Four bars tie together the two welded side frames of an underwater vehicle, 100 bars a year, each running square between two parallel 316L tubes of 31.75 mm diameter whose axes are 600 mm apart. Two of the four also carry trim ballast: up to six steel plates of 0.8 kg each, clamped against the bar by two M6 bolts that run parallel to those tubes, 100 mm either side of the middle. Allow three times the ballast's weight for handling knocks, and expect the bar to live in salt water; one drawing should serve all four places.

Six plates at three times their weight are about 140 N, or 70 N a bolt, 200 mm from the nearer side tube's axis: 14 N m. A 22.225 mm tube with a 3 mm wall carries that at 18 MPa, or about 31 where the bolt holes lie in the stressed fibres, against 170 for 316L. The thick wall is there mainly for the bolts, which squeeze the tube when they are tightened.

Both 6.6 mm holes go right through, so the bar floods. That makes it useless as buoyancy, but it needs no vent and no plug. All four bars get the holes, because a second drawing would cost more than two unused pairs.

The ends are coped to 31.75 mm to sit round the side tubes for welding. The tips stop 11.5 mm short of the tubes' axes, which blunts them slightly. Sawing, coping and drilling are all it takes.

The model, in FreeCAD:

```python
"""Frame bar."""

import FreeCAD as App
import Part
from FreeCAD import Vector

BAR_WALL = 3
CLEAR = {3: 3.4, 4: 4.5, 5: 5.5, 6: 6.6, 8: 9, 10: 11}
FRAME_D = 31.75
FRAME_X = 300
BAR_D = 22.225
BAR_EAR = 11.5
BALLAST_BOLT_X = 100


def hole(x, d, length):
    return Part.makeCylinder(d / 2, length, Vector(x, 0, -length / 2))


def coped_tube(d, wall, span, cope_d, ear, bolts):
    """A tube along X between two others, whose axes stand span apart. Bolts cross it and let it flood."""
    length = span - 2 * ear
    start = Vector(-length / 2, 0, 0)
    outer = Part.makeCylinder(d / 2, length, start, Vector(1, 0, 0))
    bore = Part.makeCylinder(d / 2 - wall, length, start, Vector(1, 0, 0))
    tube = outer.cut(bore)

    cope = hole(span / 2, cope_d, 2 * d)
    copes = [cope, cope.rotated(Vector(0, 0, 0), Vector(0, 0, 1), 180)]
    return tube.cut(copes + [hole(x, CLEAR[6], 2 * d) for x in bolts])


FRAME_BAR = (BAR_D, BAR_WALL, 2 * FRAME_X, FRAME_D, BAR_EAR, (-BALLAST_BOLT_X, BALLAST_BOLT_X))

result = coped_tube(*FRAME_BAR)
Part.show(result)
```
